Design the seal for a vacuum slot door. The door closes square onto a flat polished seat, and the seal is all that stops it.

Take the centre of the door's front face as datum. The groove's centreline is a 41 x 232 mm rectangle with 7.5 mm corner radii, 533 mm round. The groove is 6 mm wide at the face, narrows at 45° to 5.8 mm over the first 0.1 mm, and is 1.6 mm deep with 1 mm floor radii. The door is hard anodised aluminium that can take 180 °C.

The seal carries 1,350 to 3,250 N in all, depending on which side is vented. At the top load at least 0.4 mm must remain between door and seat. Free height above the face: 3 mm at most. It meets oxygen and NF3 plasma and chlorine at 20 to 120 °C, with bakes at 150 °C, and should last a million strokes without rolling, rubbing or trapping gas. Yearly need: 1,500.

Plasma and the bakes point to FFKM, at 70 Shore A. Transfer moulding it straight into the primed groove bonds it on floor and sides, so it cannot roll or rub in the groove and no gas pocket forms beneath.

Rubber only yields if it has somewhere to go. The section is therefore a narrow bead between two valleys, each about 1.4 mm wide and 0.7 mm deep. The bead stands 1.4 mm proud with a 0.6 mm crest radius. Its 70° flanks run on into the valleys and release from the mould.

I estimate 0.46 mm of squeeze at 1,350 N and 0.78 mm at 3,250 N, to be tested; the latter leaves a 0.62 mm gap. That displaces about 0.8 mm² of bead section into 1.5 mm² of valley, with room left for heat growth.

A flush land 0.7 mm wide along each edge shields the bond from plasma. The whole ring takes only 4.9 cm³ of a costly compound.

The part in CadQuery (millimetres):

```python
"""Seal. The origin is on the door's back, 14 mm behind the datum; +Z points to the seat."""

from math import cos, radians, sin, tan
import cadquery as cq

LENGTH = 242
WIDTH = 51
THICK = 14
CORNER_R = 12.5
RIM = 2
SEAL_W = 6
LIP_BREAK = 0.1  # lets the hard coat run unbroken into the groove
GROOVE_DEPTH = 1.6
GROOVE_R = 1  # the floor curves up into both sides
GROOVE_W = SEAL_W - 2 * LIP_BREAK
CREST_INSET = RIM + SEAL_W / 2
BEAD_H = 1.4  # closing takes 0.46 to 0.78 of it; the rest keeps the plate off the seat
BEAD_R = 0.6  # gives 15% of squeeze with the atmosphere against the door
FLANK_ANGLE = 70  # the flanks run on down into the valleys
LAND = 0.7  # shields the bond from the plasma
VALLEY_R = 0.6

crest_x = WIDTH / 2 - CREST_INSET
crest_y = LENGTH / 2 - CREST_INSET
crest_r = CORNER_R - CREST_INSET
side_x, side_y = crest_x - crest_r, crest_y - crest_r  # ends of the straight runs


def crest_line():
    return (
        cq.Workplane("XY", origin=(0, 0, THICK))
        .moveTo(crest_x, -side_y)
        .lineTo(crest_x, side_y)
        .tangentArcPoint((side_x, crest_y), relative=False)
        .lineTo(-side_x, crest_y)
        .tangentArcPoint((-crest_x, side_y), relative=False)
        .lineTo(-crest_x, -side_y)
        .tangentArcPoint((-side_x, -crest_y), relative=False)
        .lineTo(side_x, -crest_y)
        .tangentArcPoint((crest_x, -side_y), relative=False)
        .close()
    )


flank = radians(FLANK_ANGLE)
slope = tan(flank)
apex = BEAD_H - BEAD_R + BEAD_R / cos(flank)  # where the flanks would meet
foot, lip = apex / slope, SEAL_W / 2 - LAND

# ends of the bead's round crest
bead_x = BEAD_R * sin(flank)
bead_y = BEAD_H - BEAD_R + BEAD_R * cos(flank)

# ends of the valley's round floor
valley_in = (foot + lip) / 2 - VALLEY_R * sin(flank)
valley_out = (foot + lip) / 2 + VALLEY_R * sin(flank)
valley_y = -slope * (lip - foot) / 2 + VALLEY_R / cos(flank) - VALLEY_R * cos(flank)

wall = GROOVE_W / 2
floor_x = wall - GROOVE_R

result = (
    cq.Workplane("XZ", origin=(crest_x, -side_y, THICK))
    .moveTo(-floor_x, -GROOVE_DEPTH)
    .lineTo(floor_x, -GROOVE_DEPTH)
    .tangentArcPoint((wall, GROOVE_R - GROOVE_DEPTH), relative=False)
    .lineTo(wall, -LIP_BREAK)
    .lineTo(SEAL_W / 2, 0)
    .lineTo(lip, 0)
    .lineTo(valley_out, valley_y)
    .tangentArcPoint((valley_in, valley_y), relative=False)
    .lineTo(bead_x, bead_y)
    .tangentArcPoint((-bead_x, bead_y), relative=False)
    .lineTo(-valley_in, valley_y)
    .tangentArcPoint((-valley_out, valley_y), relative=False)
    .lineTo(-lip, 0)
    .lineTo(-SEAL_W / 2, 0)
    .lineTo(-wall, -LIP_BREAK)
    .lineTo(-wall, GROOVE_R - GROOVE_DEPTH)
    .tangentArcPoint((-floor_x, -GROOVE_DEPTH), relative=False)
    .close()
    .sweep(crest_line(), transition="transformed")
)
```
